Heights are measured by a slider that climbs this upright. Datum: the middle of its foot; x right, y rearward, z up, in mm.

- The slider embraces a 35 × 15 section over 104 of height, between z = 6.8 and 430.3. It runs on the left edge, with a 42 N spring on the right.
- The scriber twists the slider with 940 N·mm. Bending may cost 0.005 at the scriber's edge, 94 to the left.
- The foot meets a flat seat with screw holes for M6 at x = ±10 and 3 mm dowels, 4 proud, at (−14.5, −4) and (14.5, 4).
- In front, sink a scale 13 wide and 1.0 thick with its film, 0.05 below the face, earthed by an M1.6 screw at z = 2.5.
- Behind, sink a 10 × 3 rack flush, with M3 screws at z = 9 and 433.
- A hollow cap closes the top from z = 438, with an M3 screw from behind at z = 441.8. Its room is 10.6 deep.
- Dust, chips, light oil. 4,000 a year.

Stiffness sets the section. With the slider at the top, about 378 mm up, the edge moves 940 × 378 / (200,000 × 53,600) × 94 = 0.003 mm. A 25 × 10 mm bar would have a quarter of the stiffness and give 0.013 mm.

The column is milled from 420 stainless bar, which resists corrosion and can be hardened against the slider's wear. Hardening stops short of the ends, so the threads there, cut beforehand, stay soft and tough. The four faces are then ground, and the groove floors and foot are ground from them.

The front groove is 13.2 × 1.2 mm, leaving 0.15 mm for glue under the scale. The rear one is 10.2 × 3 mm. Both lie in the middle of the wide faces, where they cost almost no sideways stiffness, and both run out at the ends, so cutter and wheel pass straight through.

A 20 × 10.4 mm tenon, 7.5 mm high, carries the cap. Its side roots have 4 mm radii.

The model, in build123d:

```python
"""Column."""

from build123d import *

BOLTS = [(-10, 0), (10, 0)]
BOLT_THREAD = 15
DOWELS = [(-14.5, -4), (14.5, 4)]
DOWEL_D = 3
DOWEL_IN = 6
DOWEL_PLAY = 0.02
COL_W, COL_T, COL_L, COL_BEVEL = 35, 15, 438, 0.5
SCALE_W = 13
EARTH_Z = 2.5
SCALE_GROOVE = 1.2
EARTH_THREAD = 4
RACK_W, RACK_T, RACK_SCREWS, RACK_THREAD = 10, 3, (9, 433), 6
STRIP_PLAY = 0.2
TENON_W = 20
TENON_T = 10.4
TENON_H = 7.5
TENON_R = 4
CAP_SCREW_Z = 3.8
CUT, UP = Mode.SUBTRACT, (Align.CENTER, Align.CENTER, Align.MIN)


def mid(span):
    return sum(span) / 2


def size(span):
    return span[1] - span[0]


def about(centre, width):
    return centre - width / 2, centre + width / 2


def patch(x, y, z, r=0):
    with BuildSketch(Plane.XY.offset(z)) as sketch:
        with Locations((mid(x), mid(y))):
            RectangleRounded(size(x), size(y), r) if r else Rectangle(size(x), size(y))
    return sketch.sketch


def block(x, y, z, r=0, taper=0, mode=Mode.ADD):
    """Feature: a rectangle over the spans x and y, extruded from z[0] to z[1]."""
    extrude(patch(x, y, z[0], r), amount=size(z), taper=taper, mode=mode)


def rounds(places, d, span, taper=0, mode=Mode.ADD, plane=Plane.XY):
    """Feature: bosses or holes, extruded over a span along the plane's normal."""
    with BuildSketch(plane.offset(span[0])) as sketch:
        with Locations(*places):
            Circle(d / 2)
    extrude(sketch.sketch, amount=size(span), taper=taper, mode=mode)


with BuildPart() as column:
    Box(COL_W, COL_T, COL_L, align=UP)
    chamfer(column.edges().filter_by(Axis.Z), COL_BEVEL)
    block(about(0, SCALE_W + STRIP_PLAY), about(-COL_T / 2, 2 * SCALE_GROOVE), (0, COL_L), mode=CUT)
    block(about(0, TENON_W), about(0, TENON_T), (COL_L, COL_L + TENON_H))
    fillet(column.edges(Select.LAST).filter_by(Axis.Y).group_by(Axis.Z)[0], TENON_R)
    block(about(0, RACK_W + STRIP_PLAY), about(COL_T / 2, 2 * RACK_T), (0, COL_L + TENON_H), mode=CUT)
    rounds(BOLTS, 6, (0, BOLT_THREAD), mode=CUT)
    rounds(DOWELS, DOWEL_D + DOWEL_PLAY, (0, DOWEL_IN), mode=CUT)
    rounds([(0, COL_L + CAP_SCREW_Z)], 3, about(0, COL_T), mode=CUT, plane=Plane.XZ)
    rounds([(0, z) for z in RACK_SCREWS], 3, (-COL_T, RACK_T + RACK_THREAD - COL_T / 2), mode=CUT, plane=Plane.XZ)
    rounds([(0, EARTH_Z)], 1.6, (COL_T, COL_T / 2 - SCALE_GROOVE - EARTH_THREAD), mode=CUT, plane=Plane.XZ)

result = column.part
```
